Two posts carry equipment above a crawler base, and each stands on a 15 mm foot plate. The rib braces the post's rear face against the foot. From the corner between them, the foot reaches 55 mm rearward and the post's face goes up 678 mm; a fillet weld runs along the corner. Two M16 screws, on 30 mm washers, are 30 mm behind the post's face, 58 mm to one side of the rib's middle and 47 mm to the other. Shocks bend the post lengthwise with 2.6 kN m at the foot, and the post is 140 mm deep in that direction. The need is 200 a year.

The bending moment arrives in the post's rear wall as 2.6 kN m / 0.14 m, about 19 kN. Stresses in the tube are low, but shaking works at the weld where the wall meets the foot. A triangular rib takes part of that force round the corner.

I cut it from 12 mm S355. If it took the whole 19 kN along the 83 mm where it touches the post, the shear would be 19 MPa. It is 95 mm high and 45 mm long, which leaves 10 mm of foot behind its end for the weld to run round it. A length of 52 mm would leave only 3 mm, which is too little: a fillet on 12 mm plate has a leg of about 5 mm, and the foot's edge would melt away. The rib stands on 33 mm of foot, where the whole 19 kN would pull with 48 MPa, still low.

The inner corner is cut off by 12 mm, so the rib sits over the existing fillet without grinding. Both tips end 12 mm wide instead of sharp, as a sharp tip would burn away in welding. At 12 mm thick it leaves a socket free access to both screws.

The model, in build123d:

```python
"""Foot rib."""

from build123d import *

GUSSET_T = 12
SNIPE = 12
FOOT_RIB = (45, 95)  # it leaves 10 of the foot for the weld round its end


def plate(outline, thickness, holes=(), radius=0):
    """A flat piece on z = 0. holes: (x, y, diameter)."""
    with BuildPart() as part:
        with BuildSketch() as sketch:
            Polygon(*outline, align=None)
            if radius:
                fillet(sketch.vertices(), radius)
            for x, y, d in holes:
                with Locations((x, y)):
                    Circle(d / 2, mode=Mode.SUBTRACT)
        extrude(sketch.sketch, amount=thickness, dir=(0, 0, 1))
    return part.part


def gusset(length, height, thickness=GUSSET_T):
    """A rib for a corner at the origin, sniped to clear the corner's weld."""
    return plate([(SNIPE, 0), (length, 0), (length, SNIPE), (SNIPE, height), (0, height), (0, SNIPE)], thickness)


result = gusset(*FOOT_RIB)
```
